Cladding for the lower left of a film wrapper's mast. It hides the hoist chain, and comes off for service.

- Plan sizes from the mast column's axis: front face 230 ahead, left face 450 to the left, rear edge 280 behind.
- The carriage's arm travels up a slot in the front. The shell must end 65 left of the axis.
- Heights from the floor: the base plate's top is at 25, and an upper shell starts at 2430.
- M5 nuts wait behind the front face, 100 left of the axis, and behind the left face, 258 behind the axis. Both rows are at heights of 75, 825, 1550 and 2380.
- The wiper's stand is welded to the base plate on the left. Its nearest edge is 465 left of the axis, at a height of 780.
- The film carriage hangs in front, from 270 ahead of the axis. The underside of its floor travels from 375 to 2375, and its motor ends 900 above that.
- No load but its own weight and a leaning hand. Two people handle it.
- 40 a year.

A cover that joins a front and a side face is one sheet with one vertical bend. I take 2 mm DC01, which forms easily and stands stiff enough once it is curved.

The front is 385 wide and the side 510 deep. They meet in a bend of 200 inside radius, formed in small steps on the press brake. The shell is made in two halves, one above the other, 1273 and 1128 high. Each is 1 mm short at both ends, so it neither scrapes the base plate nor binds on the sheet above.

Eight holes match the nuts, four in each half. They are 6.5 for M5 screws, because a large bend never lands exactly and the shell has to shift a little. In one piece the shell would not come off, even with the screws out. The wiper's stand would stop it after 15 to the left, and the carriage after 40 forward, for even at the top the carriage's floor hangs 54 below the shell's upper edge. So I split it at a height of 1300. The lower half comes out forward under the carriage, raised and propped, and the upper one forward over the carriage at its lowest, 26 above the motor. The lower half weighs about 16 kg and the upper about 14, which suits two people. Each half is a piece of its own. The model's result is the lower one, and the same function builds the upper one from its own heights and screws.

The model, in CadQuery:

```python
"""Lower left mast shell: the result is its lower half, and the upper half is a piece of its own. The mast column's axis stands at x = 1960, y = 280; ahead is -y, left is -x, and z is the height from the floor."""

import cadquery as cq

PEDESTAL_PLATE = 25
MAST_LEFT, MAST_FRONT, MAST_BACK, MAST_BASE, MAST_SLOT = 1510, 50, 560, PEDESTAL_PLATE, 130
COLUMN_AT = (1960, 280)
SHELL_POST_OFF = 100
SHELL_SPLIT = 1300  # the film carriage's motor ends at 1275 when the carriage is at its lowest
SHELL_SCREWS = (75, 825)
SCREW_HOLE = 6.5

thick = 2
radius = 200  # inside
low, high = MAST_BASE + 1, SHELL_SPLIT - 1
slot_edge = COLUMN_AT[0] - MAST_SLOT / 2
bend_x, bend_y = MAST_LEFT + thick + radius, MAST_FRONT + thick + radius

# Sheet folded along z
shell = (
    cq.Workplane("XY", origin=(0, 0, low))
    .moveTo(MAST_LEFT, MAST_BACK)
    .lineTo(MAST_LEFT, bend_y)
    .tangentArcPoint((bend_x, MAST_FRONT), relative=False)
    .lineTo(slot_edge, MAST_FRONT)
    .lineTo(slot_edge, MAST_FRONT + thick)
    .lineTo(bend_x, MAST_FRONT + thick)
    .tangentArcPoint((MAST_LEFT + thick, bend_y), relative=False)
    .lineTo(MAST_LEFT + thick, MAST_BACK)
    .close()
    .extrude(high - low)
)

front_screws = (
    cq.Workplane("XZ", origin=(0, MAST_FRONT, 0))
    .pushPoints([(COLUMN_AT[0] - SHELL_POST_OFF, z) for z in SHELL_SCREWS])
    .circle(SCREW_HOLE / 2)
    .extrude(-thick)
)

side_screws = (
    cq.Workplane("YZ", origin=(MAST_LEFT, 0, 0))
    .pushPoints([(MAST_BACK - 22, z) for z in SHELL_SCREWS])
    .circle(SCREW_HOLE / 2)
    .extrude(thick)
)

result = shell.cut(front_screws).cut(side_screws)
```
